Between an SLR camera and the metal floor of its tilting cradle on a drone goes a soft layer that stops the 1.4 kg camera from slipping or getting scratched, even when a landing presses it down with 150 N. Taking the tripod screw as the datum, the floor runs from 23 mm ahead to 17 mm behind, the camera's base is flat for at least 57 mm to each side, and a 3 mm pin stands 30 mm to the right, on the side of the camera's grip; the 6.35 mm screw rises 6 mm above the floor into a socket 5.5 deep, and the pin rises 5 mm into a hole 4 deep. It lives outdoors in sun, dust and 40 °C, and 500 are needed a year.

Thickness is the choice that counts. Below 1 mm the pin would touch the bottom of its hole before the camera sat down. At 1.5 mm the pin has 0.5 mm to spare, which also allows for some squeeze, and the screw still enters the socket by 4.5 mm. A thicker pad would cost thread and let the camera rock.

EPDM grips well and stands sun and heat. Cut from sheet by laser, it needs no tool.

The pad is 116 mm long and 40 wide, so it covers the floor's full depth and supports the camera for at least 57 mm either side of the screw. Even the landing load, spread over an area like that, comes to well under 0.1 MPa. Two 6.6 mm holes pass the screw and the pin. They are the same size, so the pin has plenty of room and the rubber can't push it sideways. The corners are rounded to 3 mm.

The part in build123d (millimetres):

```python
"""Camera pad. The camera's screw is the origin; the lens looks along -y."""

from build123d import *

CRADLE_Y = (-8, 32)
PAD_L, PAD_W, PAD_T = 116, 40, 1.5
TRIPOD_CLEAR = 6.6
CAMERA_AT = (12, 15)
PIN_X = -30

with BuildPart() as pad:
    with BuildSketch():
        with Locations((0, sum(CRADLE_Y) / 2 - CAMERA_AT[1])):
            RectangleRounded(PAD_L, PAD_W, 3)
        with Locations((0, 0), (PIN_X, 0)):
            Circle(TRIPOD_CLEAR / 2, mode=Mode.SUBTRACT)
    extrude(amount=PAD_T)

result = pad.part
```
